- Front half of a gas lighter's handle; meets the back half at y = 0. Must show the fuel and hang on a 3 mm hook.
- Datum: barrel axis is z, zero at the base; x toward the thumb. Points are (x, z), mm.
- Back half: ø3 pegs at (-14.2, 8.5), (-21.3, 66.5), (7, 65.5), (-6, 63), (0.4, 84); 2.2 mm screws at (1.6, 7.4), (5.6, 106.5); 1.25 mm tongue in the finger guard; 0.65 mm lip, 1 mm high, 1.1 mm in from the outside along the long edges.
- Barrel: ø9 from z 113.5, cross hole ø3.2 at z 117. Collar bore: ø11 at z 147.
- Clear tank: 28.8 x 14.8 oval, centre x -7, z 11.5 to 56.
- Trigger: 8.6 thick, x -22.2 to -3, rests at z 102, moves 4.5 down.
- Flame knob: ø3.6, 12 from the axis, z 58, swings 50°.
- Thumb slider: neck 3 thick, z 76 to 82, moves 3 up.
- Lock spring: ø3.4 on the slider's ø1.9 rod, x 6, top at z 98.5; the back half seats it.
- Gas lever: 4.4 thick, on the fourth peg. Lock pawl: 4 thick, on the last.
- Igniter: 6 mm square, centre x -14.5, foot at z 57.5.
- Refill valve: under the tank at x -7, foot at z 2.7, filled from below.
- Loads: 105 N on the last peg, 90 N at the barrel's mouth; 1.5 m drop.
- 2,000,000 a year.

The shell locates a dozen moving and fixed pieces, so I mould it in one shot of ABS, which is tough in a drop. The wall is 1.5 mm, and ribs and bosses rise from it with draft.

Four peg sockets are hexagons 2.9 mm across flats. A ø3 peg crushes only the six flats, which forgives small errors of place; the pawl's socket is round, 2.95 mm. The screw bosses open to the back, so the face stays clean.

A slit of about 24 x 3.5 mm stands over the tank. The flame slot is about 12 x 2.4 mm, too low for the ø3.6 knob, so a ø4 hole in it lets the knob through when the shell goes on. The slider's slot is 9 mm long: 6 mm of neck plus 3 mm of travel, so its ends are the stops.

The nose tapers from 11.4 to 10.8 mm for the collar, and a ø3 peg keys the barrel. A 1.2 mm groove cores the finger guard and takes the tongue. An oval eye of 7.4 x 4 mm in the heel takes the hook.

The model, in FreeCAD:

```python
"""Front shell."""

import FreeCAD as App
import Part
from FreeCAD import Vector
from math import cos, radians, sin, tan

HANDLE = [(0, -16, -9, 2.5, 0), (0.7, -18.8, -4.2, 4.6, 0), (2.2, -21.4, 0.8, 6.6, 0), (4.6, -23.1, 5, 8.2, 0), (8, -23.7, 7.4, 9.2, 0),
          (13, -23.8, 8.4, 9.7, 0), (20, -23.9, 8.8, 9.9, 0), (30, -24.1, 9.4, 10, 0), (40, -24.2, 9.8, 10, 0), (50, -24.3, 10.1, 10, 0),
          (59, -24.4, 10.3, 10, 0), (67, -24.4, 10.3, 10, 0), (73, -24.6, 10.2, 10, 0), (78, -25.8, 10.2, 10, 0.1), (83, -28.5, 10.1, 10, 0.3),
          (88, -30.5, 10, 10, 0.5), (94, -31.4, 9.8, 10, 0.6), (100, -31.4, 9.6, 9.9, 0.6), (106, -30.4, 9.3, 9.7, 0.6), (111, -28.1, 9.1, 9.4, 0.6),
          (115.5, -24.4, 8.8, 9.1, 0.6), (119, -20.4, 8.5, 8.7, 0.6), (122.5, -14.5, 8.3, 8.3, 0.5), (126.5, -10.5, 8.1, 7.9, 0.4),
          (132, -8.5, 7.8, 7.5, 0.3)]
WALL = 1.5
RIB = 1
DRAFT = 1
PLAY = 0.2
TIGHT = 0.05
OPENING = [(-6.2, 91), (-6.2, 98), (-6.2, 106), (-6.3, 113), (-7.3, 117.2), (-10.6, 119.1), (-15.5, 117.1), (-20, 114.1), (-24, 109.6),
           (-26.5, 104.4), (-27.3, 98), (-26.9, 91.5), (-25.5, 85.8), (-22, 83), (-16.5, 82.6), (-11.5, 82.8), (-7.5, 85.3)]
GUARD_GROOVE, GUARD_GROOVE_W = [(-28.2, 87), (-27.8, 106.5), (-15, 119.2)], 1.2
RIM_LIP, RIM_LIP_H, RIM_RUNS = (1.1, 1.75), 1, [(-30, -20, 12, 61), (0, 12, 24, 61), (0, 12, 102, 126)]  # runs: left, right, foot, top
SEAM_Z, SEAM_TILT = 127.8, 20.5
EYE, EYE_SIZE, EYE_TILT = (-18.5, 5.3), (3.7, 2), -40
WINDOW, WINDOW_SIZE = (-10, 27), (24, 3.5)
FLAME_Z = 58
FLAME_SLOT = (11.8, 2)
FLAME_SET = -16
KNOB_R = 12
KNOB_D = 3.6
PEGS, PEG_D, PEG_L, BOSS_D = [(-14.2, 8.5), (-21.3, 66.5), (7, 65.5)], 3, 2.6, 5.2
SCREWS = [(1.6, 7.4), (5.6, 106.5)]
NOSE_D, NOSE_Z, KEY_Z, KEY_D = 10.8, (124, 147), 117, 3
WAND_D = 9
WAND_Z = (113.5, 230.5)
SLIP = 0.1
STROKE = 4.5
TRIGGER_X = (-22.2, -3)
TRIGGER_FOOT = 80
TRIGGER_STOP = 102
TRIGGER_HALF = 4.3
WEB_HALF = 2
IGNITER_X = -14.5
IGNITER_Z = (57.5, 90)
CASE_W = 6
CASE_TOP = 75
LEVER = (-6, 63)
LEVER_HALF = 2.2
CRADLE_Z = (61.5, 71)
SLIDER_X = 9.5
SLIDER_Z = (73, 86)
SLIDER_TRAVEL, TRACK_X, NECK_Z, NECK_HALF, ROD_D = 3, 7.9, (76, 82), 1.5, 1.9
PAWL = (0.4, 84)
LOCK_SPRING, LOCK_SEAT = dict(wire=0.55, outer=3.4, active_coils=13, free_length=15.7, fitted_length=13), (6, 85.5)  # 7 to 15 N
LOCK_ROOF = LOCK_SEAT[1] + LOCK_SPRING["fitted_length"]
TANK_Z = (11.5, 54.2)
TANK_SPAN = 14
TANK_R = 7.4
TANK_DRAFT = 0.8
HEAD_TOP = 56
TANK_PLAY = 0.3
REFILL_X = -TANK_SPAN / 2
REFILL_D = 5
REFILL_FOOT = 2.7
REFILL_BOSS = 8.2


def outline(corners, y, grow=0):
    """A closed outline at y, widened by grow; its corners are (x, z, radius), anticlockwise from the front."""
    joints = []
    for before, (x, z, r), after in zip(corners[-1:] + corners[:-1], corners, corners[1:] + corners[:1]):
        corner = Vector(x, y, z)
        a = Vector(0, 1, 0).cross(corner - Vector(before[0], y, before[1])).normalize()
        b = Vector(0, 1, 0).cross(Vector(after[0], y, after[1]) - corner).normalize()
        mitre = (a + b) * (1 / (1 + a.dot(b)))
        if r:
            centre = corner - mitre * r
            joints.append([centre + n.normalize() * (r + grow) for n in (a, a + b, b)])
        else:
            joints.append([corner + mitre * grow])
    edges = []
    for joint, following in zip(joints, joints[1:] + joints[:1]):
        if len(joint) == 3:
            edges.append(Part.Arc(*joint).toShape())
        edges.append(Part.LineSegment(joint[-1], following[0]).toShape())
    return Part.Wire(edges)


def flared(corners, near, far, draft):
    """A block on an outline, that widens from near to far in front of the parting."""
    grow = (far - near) * tan(radians(draft))
    return Part.makeLoft([outline(corners, -near), outline(corners, -far, grow)], True, True)


def rounded(x, z, width, height, r):
    """The corners of a rounded rectangle about (x, z)."""
    return [(x + i * width / 2, z + j * height / 2, r) for i, j in ((-1, -1), (1, -1), (1, 1), (-1, 1))]


def oval(a, b, r, normal):
    """The outline of a slot with its end centres at a and b."""
    along = (b - a).normalize() * r
    side = along.cross(normal)
    curves = [
        Part.LineSegment(a + side, b + side),
        Part.Arc(b + side, b + along, b - side),
        Part.LineSegment(b - side, a - side),
        Part.Arc(a - side, a - along, a + side),
    ]
    return Part.Wire([curve.toShape() for curve in curves])


def rod(d, z0, z1, x=0):
    """An upright cylinder on the parting."""
    return Part.makeCylinder(d / 2, z1 - z0, Vector(x, 0, z0))


def rib(x0, x1, z0, z1, crest=0, draft=0.6):
    """A drafted block that rises from the front wall; crest is its distance from the parting."""
    height = 12 - crest
    grow = height * tan(radians(draft))
    return Part.makeWedge(x0 - grow, -12, z0 - grow, z0, x0, x1 + grow, -crest, z1 + grow, z1, x1)


def notch(x0, x1, z0, z1, depth):
    """A drafted block that stands on the parting."""
    shrink = depth * tan(radians(DRAFT))
    return Part.makeWedge(x0 + shrink, -depth, z0 + shrink, z0, x0, x1 - shrink, 0, z1 - shrink, z1, x1)


def pin(at, d, near, far, draft=0):
    """A round feature at (x, z), from near to far in front of the parting; draft widens it on the way."""
    foot, forward, length = Vector(at[0], -near, at[1]), Vector(0, -1, 0), far - near
    if draft:
        return Part.makeCone(d / 2, d / 2 + length * tan(radians(draft)), length, foot, forward)
    return Part.makeCylinder(d / 2, length, foot, forward)


def handle_body(wall=0):
    """The front half of the handle, lofted through its rows; with a wall, the room inside it."""
    sections = []
    for z, left, right, half, slim in HANDLE:
        z, half = z + wall * (1 - z / 66), half * (1 - wall / 10)
        left, right = (x - wall * (x + 7) / 17 for x in (left, right))
        width, lean = right - left, 0.05 * half
        poles = [(left, 0), (left + lean, (1.05 - 0.45 * slim) * half), (left + (0.08 + 0.17 * slim) * width, (1.07 + 0.1 * slim) * half),
                 (right - 0.08 * width, 1.07 * half), (right - lean, 1.05 * half), (right, 0)]
        points = [Vector(x, -y, z) for x, y in poles]
        curve = Part.BezierCurve()
        curve.setPoles(points)
        sections.append(Part.Wire([curve.toShape(), Part.LineSegment(points[-1], points[0]).toShape()]))
    return Part.makeLoft(sections, True, False, False, 8)


def above_seam(drop=0):
    return rib(-35, 35, 0, 40).rotated(Vector(0, 0, 0), Vector(0, 1, 0), -SEAM_TILT).translated(Vector(0, 0, SEAM_Z - drop))


def nose():
    """The front half of the tapered spigot that both shells form round the wand"""
    (foot, top), r = NOSE_Z, NOSE_D / 2
    points = [Vector(x, 0, z) for x, z in [(0, foot), (r + 0.28, foot), (r, top), (0, top), (0, foot)]]
    return Part.Face(Part.makePolygon(points)).revolve(Vector(0, 0, 0), Vector(0, 0, -1), 180)


def tank_body(inset=0):
    """The tank's drafted oval, inset from its outside."""
    foot, top = TANK_Z
    r = TANK_R - inset
    shrink = (top - foot) * tan(radians(TANK_DRAFT))
    return Part.makeLoft(
        [oval(Vector(-TANK_SPAN, 0, z), Vector(0, 0, z), radius, Vector(0, 0, 1)) for z, radius in ((top, r), (foot, r - shrink))],
        True, True)


def shell_outside():
    """The shell as a solid, with its openings."""
    rings = []
    for y, flare in ((1, 0.995), (-11, 1.05)):
        curve = Part.BSplineCurve()
        curve.interpolate(Points=[Vector(-17 + (x + 17) * flare, y, 100 + (z - 100) * flare) for x, z in OPENING], PeriodicFlag=True)
        rings.append(Part.Wire([curve.toShape()]))
    opening = Part.makeLoft(rings, True)

    rings = []  # hanging eye
    for y, grow in ((1, -0.05), (-11, 0.5)):
        centre = Vector(EYE[0], y, EYE[1])
        ellipse = Part.Ellipse(centre + Vector(EYE_SIZE[0] + grow, 0, 0), centre + Vector(0, 0, EYE_SIZE[1] + grow), centre)
        rings.append(Part.Wire([ellipse.toShape()]))
    eye = Part.makeLoft(rings, True).rotated(Vector(EYE[0], 0, EYE[1]), Vector(0, -1, 0), EYE_TILT)

    reach, r = (WINDOW_SIZE[0] - WINDOW_SIZE[1]) / 2, (WINDOW_SIZE[1] - PLAY) / 2
    window = Part.makeLoft(
        [oval(Vector(WINDOW[0], y, WINDOW[1] - reach), Vector(WINDOW[0], y, WINDOW[1] + reach), radius, Vector(0, 1, 0))
         for y, radius in ((-7.5, r), (-13.5, r + 6 * tan(radians(3))))],
        True, True)
    flame_slot = flared(rounded(0, FLAME_Z, FLAME_SLOT[0] - PLAY, FLAME_SLOT[1], 0.3), 5.5, 11.5, 3)

    body = handle_body().cut(above_seam()).cut(opening)
    rim = min(body.Edges, key=lambda edge: edge.CenterOfMass.distanceToPoint(Vector(-17, -9, 100)))  # the opening's outer edge
    return body.makeFillet(1.8, [rim]).fuse(nose()).cut([
        rib(-8, 8, NOSE_Z[1], NOSE_Z[1] + 5, draft=3),
        eye,
        rib(SLIDER_X, 14, SLIDER_Z[0] - PLAY, 110, -1),  # flat for the slider
        window,
        flame_slot,
        pin((KNOB_R * sin(radians(FLAME_SET)), FLAME_Z), KNOB_D + PLAY, 7, 12, 3),  # lets the knob through
    ])


def peg_places():
    """Each peg between the shells, and how far its bosses stay from the parting; the last two carry gas lever and pawl."""
    return [*[(at, 0) for at in PEGS], (LEVER, LEVER_HALF + PLAY), (PAWL, WEB_HALF + PLAY)]


def rim_strip(outer, inner, height):
    """A strip of the wall between two depths from the outside, along the long edges"""
    prisms = []
    for depth in (outer, inner):
        back = max(handle_body(depth).Faces, key=lambda face: face.CenterOfMass.y)
        prisms.append(Part.Face(back.OuterWire).extrude(Vector(0, -height, 0)))
    strip = prisms[0].cut(prisms[1])
    return [strip.common(rib(*run, -2, 0)) for run in RIM_RUNS]


def guard_strip(width, height):
    """The groove that cores the guard"""
    points = [Vector(x, 0, z) for x, z in GUARD_GROOVE]
    groove = Part.Circle(*points)
    centre, r = groove.Center, groove.Radius
    a, b, c = (centre + (p - centre) * (1 + width / 2 / r) for p in points)
    d, e, f = (centre + (p - centre) * (1 - width / 2 / r) for p in points)
    start, end = (Vector(0, 1, 0).cross(p - centre) * (width / 2 / r) for p in (points[0], points[2]))
    arcs = [
        Part.Arc(a, b, c),
        Part.Arc(c, points[2] + end, f),
        Part.Arc(f, e, d),
        Part.Arc(d, points[0] - start, a),
    ]
    return Part.Face(Part.Wire([arc.toShape() for arc in arcs])).extrude(Vector(0, -height, 0))


def cradle():
    """The ribs that hold tank and igniter"""
    return (
        rib(-26, 12, 49, 49 + RIB)
        .fuse(rib(-15, 12, TANK_Z[0] - TANK_PLAY - RIB, TANK_Z[0] - TANK_PLAY))
        .cut([tank_body(-0.1), rod(REFILL_BOSS + 0.4, 9, 13, REFILL_X)])
        .fuse([
            *[rib(-26, IGNITER_X + 4.5, z, z + RIB) for z in CRADLE_Z],
            *[rib(IGNITER_X + x - 0.7, IGNITER_X + x + 0.7, 57, CRADLE_Z[0] + RIB / 2) for x in (-1.8, 1.8)],  # gussets of the seat
        ])
        .cut(notch(IGNITER_X - CASE_W / 2 - 0.15, IGNITER_X + CASE_W / 2 + 0.15, 56, CASE_TOP, CASE_W / 2 + 0.1))
        .fuse(rib(-26, -7.2, HEAD_TOP, IGNITER_Z[0]))  # seats the igniter, and holds the tank down against the gas lever
    )


def shell_room():
    """The hollow of the shell, less its ribs and bosses"""
    right = TRIGGER_X[1]
    finger_wall = flared(  # wall round the finger opening
        [(-40, 81, 0), (-4.7, 81, 7.5), (-4.7, 118, 0.01), (-7.5, 120.8, 0.01), (-10.5, 120.8, 0), (-10.5, 140, 0), (-40, 140, 0)],
        0, 12, DRAFT)
    eye_wall = flared(  # wall round the eye
        rounded(EYE[0], EYE[1] - 3, 2 * EYE_SIZE[0] + 3, 2 * EYE_SIZE[1] + 9, 3), 0, 12, DRAFT
    ).rotated(Vector(EYE[0], 0, EYE[1]), Vector(0, -1, 0), EYE_TILT)
    return (
        handle_body(WALL)
        .cut([finger_wall, eye_wall, above_seam(WALL)])
        .cut(cradle())
        .cut([
            rib(right + PLAY, right + PLAY + 1.3, 78, WAND_Z[0] - 1, WEB_HALF + PLAY),  # trigger guide
            rib(REFILL_X - 4, REFILL_X + 4, -1, REFILL_FOOT - TANK_PLAY),  # backs the refill valve
            rib(TRACK_X, 12, 69.5, 93.5),  # slider track
            rib(LOCK_SEAT[0] - 1.8, 12, LOCK_ROOF + PLAY, LOCK_ROOF + 1.2),  # closes clear of the spring
            rib(-8, 12, WAND_Z[0] - 1.5, WAND_Z[0] - 0.3), rib(-8, 12, KEY_Z - WALL / 2, KEY_Z + WALL / 2),  # the wand's stop and cradle
            *[pin(at, 6.8, 0, 12, DRAFT) for at in SCREWS],
            *[pin(at, BOSS_D, crest, 12, 0.6) for at, crest in peg_places()],
        ])
    )


def clearances():
    """The room that the moving parts, the wand and the valve need in the ribs"""
    left, right = TRIGGER_X
    return [
        notch(left - PLAY, right + PLAY / 2, TRIGGER_FOOT - STROKE - PLAY, TRIGGER_STOP, TRIGGER_HALF + PLAY),
        notch(7, 12, NECK_Z[0], NECK_Z[1] + SLIDER_TRAVEL, NECK_HALF + PLAY),
        rod(WAND_D, WAND_Z[0], NOSE_Z[1] + 1),
        rod(WAND_D - 1.6, WAND_Z[0] - 1.7, WAND_Z[0]),
        rod(ROD_D + 2 * PLAY, LOCK_ROOF - 1, LOCK_ROOF + 2, LOCK_SEAT[0]),
        rod(REFILL_D - 1, -1, 3, REFILL_X),
    ]


def wand_key():
    """The pin that keys the wand; it ends within the wall."""
    return pin((0, KEY_Z), KEY_D, WAND_D / 2 - 1, 7.6, 0.6)


def sockets():
    """The holes for screws and pegs"""
    holes = [
        *[pin(at, 1.75, 0, 6, -0.6) for at in SCREWS],
        pin(PAWL, PEG_D - TIGHT, 0, WEB_HALF + PLAY + PEG_L + 0.3),
    ]
    r = (PEG_D / 2 - TIGHT) / cos(radians(30))
    for at, crest in peg_places()[:-1]:  # the flats of a six-sided socket give way to a peg that is off its place
        points = [Vector(at[0] + r * cos(radians(angle)), 0, at[1] + r * sin(radians(angle))) for angle in range(30, 390, 60)]
        holes.append(Part.Face(Part.makePolygon(points + points[:1])).extrude(Vector(0, -(crest + PEG_L + 0.3), 0)))
    for at, depth in ((LEVER, 8), (PAWL, 8), (PEGS[0], 7)):  # cores the tall bosses
        holes.append(pin(at, PEG_D - PLAY, PEG_L, depth, -0.6))
    return holes


result = (
    shell_outside()
    .cut(shell_room())
    .cut(clearances())
    .fuse(wand_key())
    .cut([guard_strip(GUARD_GROOVE_W, 2), *rim_strip(RIM_LIP[0] - SLIP, RIM_LIP[1] + PLAY, RIM_LIP_H + PLAY)])
    .cut(sockets())
    .removeSplitter()
)
Part.show(result)
```
